- Body of a crane's slew drive: holds the slewing ring and worm shaft, keeps weather out, passes all load to the base.
- Datum: slewing axis; z = 0 at the load's face, which turns and must stay clear.
- Base: z = 112; 20 M16 bolts on a 365 circle, from 0°, pass into the fixed ring.
- Fixed ring: 416.9 outside, face at z = 92; four M8 screws at 45° + 90° steps, two M6 at 9° and 189°, same circle.
- Toothed wheel: 522 across, up to z = 80.
- Worm axis: y = -290, z = 59. Bearings 85 outside; the 78 mm worm enters endways with them on.
- Barrel caps: faces at x = ±175; eight M12 each on a 106 circle, ±21° and ±44° from horizontal.
- Rim seal: 542.8 outside, 12 wide, from z = 3.
- Three M10 × 1 grease nipples: for the mesh, and for cap ducts at x = ±156.
- Worm thrust 277 kN either way (72.3 kNm held at the wheel's pitch radius, 260.6 mm); tilt 120 kNm.
- 1,500 a year, outdoors.

A closed pan with a cross barrel, 1,500 times a year, is a job for sand casting. Ductile iron takes the 277 kN that the cap screws pull on the barrel ends.

The mould parts at the worm axis, z = 59, with 1.5° of draft both ways. The pan wall is 9 mm. The barrel is 104 mm at its waist and swells to 130 at the ends, so that the M12 threads, 24 deep, keep 6 mm of iron outside them. Flats hold the barrel to 100 mm high.

One 85 mm bore runs right through, so the worm slides in with its bearings on and both ends are in line.

The fixed ring drops into a 417 mm seat, 8 deep. Its 0.1 mm play limits how far the wheel can shift against the worm. Above the seat, 20 mm of iron is clamped between ring and base. The rim is bored to 542, which squeezes the seal by 0.4 mm a side.

The model, in build123d:

```python
"""Housing."""

from math import cos, radians, sin, tan
from build123d import *

RIM_Z = 3
AXIS_Z = 59
CEILING_Z = 90
SEAT_Z = 92
PAN_TOP = 100
HEIGHT = 112
PAN_D, PAN_CORNER, WALL, FACE_D, BORE_D = 570, 24, 9, 405, 330
DRAFT = 1.5
CAST_R = 4
SLOPE = tan(radians(DRAFT))
BULGE_D, BULGE_Y = 524, -32  # the rim thickens where it crosses the barrel
CENTRES, BARREL_L, BARREL_D, BLOCK_D, FLATS = 290, 350, 104, 130, 100
BLOCK_X, WAIST_X = 135, 125
WINDOW = (200, 50, 20)  # where worm and wheel meet
MOUTH_D = 530
LEDGE_Z = 22
END_FACE_D = 134
LEAD_IN = 0.8
DECK = [(197, -35), (165, -280)]  # the ribs' outer edge
RECESS = [(58, -170), (108, -280)]  # their inner edge
DECK_Z, RECESS_DRAFT = 66, 15
BOLTS = 20
FIXED_PCD = 365
BOLT_CLEAR = 18
BOLT_AT = range(0, 360, 360 // BOLTS)
PITCH = {6: 1, 8: 1.25, 10: 1.5, 12: 1.75, 16: 2}
CORE = {6: 5, 8: 6.8, 10: 8.5, 12: 10.2, 16: 14}
SUNK = {6: (6.6, 13, 7), 8: (9, 15, 12), 10: (11, 20, 11), 12: (13.5, 19, 13)}  # hole, counterbore, its depth
TAP = {6: 15, 8: 13, 10: 18, 12: 24, 16: 30}
RETAINER_AT = (9, 189)
RING_SCREW_AT = (45, 135, 225, 315)
SEAT_D = 417
SEAT_MOUTH_Z = 84
RING_SEAT = [(SEAT_D / 2 + 1.5, SEAT_MOUTH_Z - 1), (SEAT_D / 2, SEAT_MOUTH_Z + 2), (SEAT_D / 2, SEAT_Z)]
CUP_D = 85
CAP_T = 28
CAP_PCD, CAP_SCREW_AT = 106, [side + a for side in (0, 180) for a in (-44, -21, 21, 44)]
SEAL_D = 542
SEAL_W = 12
RIM_SEAT = [(SEAL_D / 2 + 1.5, RIM_Z - 1), (SEAL_D / 2, RIM_Z + 2), (SEAL_D / 2, RIM_Z + SEAL_W)]
NIPPLE_X = 148
NIPPLE_TAP = 7.5
SPOT_D = 16
SPOT = 1
DUCT_D = 4
BARREL_DUCT = 22
DUCT_SLANT = 25
ON_BASE = (Align.CENTER, Align.CENTER, Align.MIN)
UNDER = (Align.CENTER, Align.CENTER, Align.MAX)
WORM_AXIS = Pos(0, -CENTRES, AXIS_Z)
BARREL_NIPPLES = [WORM_AXIS * Pos(x, SPOT - d / 2) * Rot(X=90) for x, d in ((-NIPPLE_X, BLOCK_D), (0, BARREL_D), (NIPPLE_X, BLOCK_D))]
BARREL_DUCTS = [p * Pos(Z=-NIPPLE_TAP / 2 - 1) * Rot(Y=side * DUCT_SLANT) for p, side in zip(BARREL_NIPPLES, (1, 0, -1))]


def polar(r, angle):
    return r * cos(radians(angle)), r * sin(radians(angle))


def circle_of(pcd, angles, z, down=False):
    """Places on a bolt circle that face up, or down."""
    return [Pos(*polar(pcd / 2, a), z) * Rot(X=180 * down) for a in angles]


def barrel_end(side, x=BARREL_L / 2):
    """A place on the worm axis that faces out of the barrel: side -1 faces -x."""
    return Plane((side * x, -CENTRES, AXIS_Z), x_dir=(0, side, 0), z_dir=(side, 0, 0)).location


def turned(*section):
    """A section of (radius, z) corners, revolved about z."""
    with BuildPart() as part:
        with BuildSketch(Plane.XZ):
            Polygon(*section, align=None)
        revolve()
    return part.part


def tapped(size, depth=None):
    """A blind tapped hole under each current place."""
    depth = depth or TAP[size]
    Cylinder(CORE[size] / 2, depth + 2 * PITCH[size], align=UNDER, mode=Mode.SUBTRACT)
    Cylinder(size / 2, depth, align=UNDER, mode=Mode.SUBTRACT)


def sunk(size, through):
    hole, bore, depth = SUNK[size]
    CounterBoreHole(hole / 2, bore / 2, depth, through)


def grease_ways(seats, ducts, length):
    """Spot faces, M10x1 threads and the ducts behind them."""
    with Locations(*seats):
        Cylinder(SPOT_D / 2, 3 * SPOT, align=ON_BASE, mode=Mode.SUBTRACT)
        for d, depth in ((10, NIPPLE_TAP), (9, NIPPLE_TAP + 2)):
            Cylinder(d / 2, depth, align=UNDER, mode=Mode.SUBTRACT)
    with Locations(*ducts):
        Cylinder(DUCT_D / 2, length, align=UNDER, mode=Mode.SUBTRACT)


def both_sides(half):
    return [*half, *[(-x, y) for x, y in reversed(half)]]


def housing_body():
    """The casting's outside, drafted both ways from the level of the worm axis."""
    r, low, top = PAN_D / 2, SLOPE * (AXIS_Z - RIM_Z), AXIS_Z + FLATS / 2
    with BuildPart() as recess:
        with BuildSketch(Plane.XY.offset(PAN_TOP)):
            Polygon(*both_sides(RECESS)[::-1], align=None)
        extrude(amount=HEIGHT - PAN_TOP - 1, taper=-RECESS_DRAFT)
        with Locations(WORM_AXIS):
            Cylinder(BARREL_D / 2, BARREL_L, rotation=(0, 90, 0), mode=Mode.SUBTRACT)
        fillet(recess.edges().group_by(Axis.Z)[0], CAST_R)
    with BuildPart() as barrel:
        with BuildSketch() as outline:
            Polygon(*both_sides([(BARREL_L / 2, 0), (BARREL_L / 2, BLOCK_D / 2), (BLOCK_X, BLOCK_D / 2), (WAIST_X, BARREL_D / 2)]), align=None)
            fillet(outline.vertices().filter_by(lambda v: abs(v.X) <= BLOCK_X), 2 * CAST_R)
        revolve(axis=Axis.X)
        Box(2 * BARREL_L, 2 * BLOCK_D, FLATS, mode=Mode.INTERSECT)
        with BuildSketch():  # web between barrel and pan
            Rectangle(2 * BLOCK_X, BARREL_D / 2 - WALL, align=(Align.CENTER, Align.MIN))
        extrude(amount=-FLATS / 2)
    with BuildPart() as body:
        with BuildSketch(Plane.XY.offset(DECK_Z)):
            Polygon(*both_sides(DECK)[::-1], align=None)
        extrude(amount=top - DECK_Z, taper=DRAFT)
        fillet(body.edges().group_by(Axis.Z)[-1].filter_by(Axis.X, reverse=True), CAST_R / 2)
        with BuildSketch(Plane.YZ) as pan:
            Polygon((0, RIM_Z), (r - low, RIM_Z), (r, AXIS_Z), (r - SLOPE * (PAN_TOP - AXIS_Z), PAN_TOP), (0, PAN_TOP), align=None)
            fillet(pan.vertices().group_by(Axis.Y)[-1].sort_by(Axis.X)[-1], PAN_CORNER)
        revolve()
        fillet(body.edges(Select.NEW).filter_by(lambda e: abs(e.center().X) > DECK[1][0] and e.center().Z > AXIS_Z + 1), CAST_R)
        add(recess.part, mode=Mode.SUBTRACT)
        with BuildSketch(Plane.YZ) as boss:
            foot = FACE_D / 2 + SLOPE * (HEIGHT - PAN_TOP)
            Polygon((0, SEAT_Z), (foot + WALL, PAN_TOP), (foot, PAN_TOP), (FACE_D / 2, HEIGHT), (0, HEIGHT), align=None)
            fillet(boss.vertices().sort_by_distance((foot, PAN_TOP))[0], CAST_R / 2)
        revolve()
        add(WORM_AXIS * barrel.part)
        with Locations((0, BULGE_Y)):
            add(turned((0, RIM_Z), (BULGE_D / 2 - low, RIM_Z), (BULGE_D / 2, AXIS_Z), (BULGE_D / 2 - CAST_R, PAN_TOP - PAN_CORNER), (0, PAN_TOP - PAN_CORNER)))
        for z in (top, top - FLATS):  # where the mounting boss and the rim rise from the flats
            fillet(body.edges().filter_by(GeomType.CIRCLE).filter_by(lambda e: abs(e.center().Z - z) < 0.01 and e.radius > BORE_D / 2), CAST_R / 2)
    return body.part


def pan_room():
    """The cored room round the wheel, with a collar for the ring's seat."""
    r, collar = PAN_D / 2 - WALL, SEAT_D / 2 + WALL
    with BuildPart() as sleeves:  # the barrel's wall runs on inside the pan, round the bearing cups
        with Locations(WORM_AXIS):
            Cylinder(BARREL_D / 2, BARREL_L, rotation=(0, 90, 0))
        Cylinder(MOUTH_D / 2, HEIGHT, align=ON_BASE, mode=Mode.SUBTRACT)
    with BuildPart() as room:
        with BuildSketch(Plane.YZ) as section:
            Polygon((0, 0), (MOUTH_D / 2, 0), (MOUTH_D / 2, LEDGE_Z), (r - 1, LEDGE_Z + WALL), (r, AXIS_Z), (r - 1, CEILING_Z),
                    (collar + WALL, CEILING_Z), (collar, SEAT_MOUTH_Z), (0, SEAT_MOUTH_Z), align=None)
            fillet(section.vertices().filter_by(lambda v: LEDGE_Z <= v.Y <= LEDGE_Z + WALL or collar <= v.X <= collar + WALL), CAST_R)
            fillet(section.vertices().group_by(Axis.Y)[-1].sort_by(Axis.X)[-1], PAN_CORNER - WALL)
        revolve()
        add(sleeves.part, mode=Mode.SUBTRACT)
        with BuildSketch(Plane.XZ.offset(CENTRES)):
            with Locations((0, AXIS_Z)):
                RectangleRounded(*WINDOW)
        extrude(amount=-BLOCK_D / 2)
    return room.part


with BuildPart() as housing:
    add(housing_body())
    add(pan_room(), mode=Mode.SUBTRACT)
    add(turned((0, 0), *RIM_SEAT, (0, RIM_Z + SEAL_W)), mode=Mode.SUBTRACT)
    add(turned((0, SEAT_MOUTH_Z - 1), *RING_SEAT, (0, SEAT_Z)), mode=Mode.SUBTRACT)
    Cylinder(BORE_D / 2, HEIGHT, align=ON_BASE, mode=Mode.SUBTRACT)
    with Locations(barrel_end(-1), barrel_end(1)):
        Cylinder(END_FACE_D / 2, CAP_T, align=ON_BASE, mode=Mode.SUBTRACT)
        CounterSinkHole(CUP_D / 2, CUP_D / 2 + LEAD_IN, BARREL_L / 2, 90)  # bored through: the worm slides in and out with its bearings on
        with Locations(*circle_of(CAP_PCD, CAP_SCREW_AT, 0)):
            tapped(12)
    with Locations(*circle_of(FIXED_PCD, BOLT_AT, HEIGHT)):
        Hole(BOLT_CLEAR / 2, HEIGHT - SEAT_Z)
    with Locations(*circle_of(FIXED_PCD, RETAINER_AT, HEIGHT)):
        sunk(6, HEIGHT - SEAT_Z)
    with Locations(*circle_of(FIXED_PCD, RING_SCREW_AT, SEAT_Z, down=True)):
        tapped(8)
    grease_ways(BARREL_NIPPLES, BARREL_DUCTS, BARREL_DUCT)

result = housing.part
```
